Two steel rails run level on either side of a wheeled walking trainer, with their undersides 178 mm above the floor. Their open front ends need closing, since they are the first thing to meet a door frame or a shin.

- The rail is box tube, 100 mm wide and 60 mm high outside, with a 1.5 mm wall and 4 mm outer corners. Its end is cut square.
- Behind the end, the tube is free inside for 35 mm; then a wheel slot begins.
- Stay within the rail's outline, seen from the front.
- Knocks at walking pace must not loosen it. It is never taken off.
- Indoors, wiped with disinfectant, in the same white as the frame.
- 200 a year.

At 200 a year an injection mould is hard to justify, so I print the cap in PA12 powder and paint it. The nylon is tough enough for knocks.

Outside, it is a blunt wedge that stands about 25 mm ahead of the rail, with a 5 mm radius at its tip and the rail's own 4 mm corners. A knock therefore meets a slope and not a cut tube edge. Where the slopes and the tip meet the flat sides, the edges are rounded by 3 mm: left square, they would be sharp, and a shin could catch on them. The wedge's side walls are 6.7 mm thick and can spare it.

A spigot 96.6 × 56.6 mm goes 20 mm into the 97 × 57 mm bore, well short of the wheel slot. The 0.2 mm left on each side is for adhesive, which suits a cap that never comes off. Welded box tube has a seam bead inside that usually stands higher than this, so file it flush over the first 20 mm before bonding. The spigot's wall is 3 mm. The wedge is hollowed too, and its cavity opens through the spigot, so loose powder falls out.

The model, in CadQuery:

```python
"""Nose cap. Its hollow spigot is bonded into the rail's end."""

import cadquery as cq

RAIL_W, RAIL_H, RAIL_WALL, RAIL_R = 100, 60, 1.5, 4
NOSE = 26


def block(width, height, radius, low, high):
    """A block along y with rounded corners, width along x and height along z."""
    return (
        cq.Workplane("ZX", origin=(0, low, 0))
        .rect(height, width)
        .extrude(high - low)
        .edges("|Y")
        .fillet(radius)
    )


w, h = RAIL_W / 2 - RAIL_WALL - 0.2, RAIL_H / 2 - RAIL_WALL - 0.2

nose = (
    cq.Workplane("YZ")
    .polyline([(0, -RAIL_H / 2), (0, RAIL_H / 2), (-NOSE - 1, 1)])
    .close()
    .extrude(RAIL_W / 2, both=True)
    .edges("<Y")
    .fillet(5)
)
nose = nose.faces("<X or >X").edges("not >Y").fillet(3)  # a shin would catch on square edges
nose = nose.intersect(block(RAIL_W, RAIL_H, RAIL_R, -40, 0))

pocket = (
    cq.Workplane("YZ")
    .polyline([(0, 3 - h), (5 - NOSE, 0), (0, h - 3)])
    .close()
    .extrude(w - 5, both=True)
)

result = (
    nose
    .union(block(2 * w, 2 * h, 3, 0, 20))
    .cut(block(2 * (w - 3), 2 * (h - 3), 2, 0, 20))
    .cut(pocket)
)
```
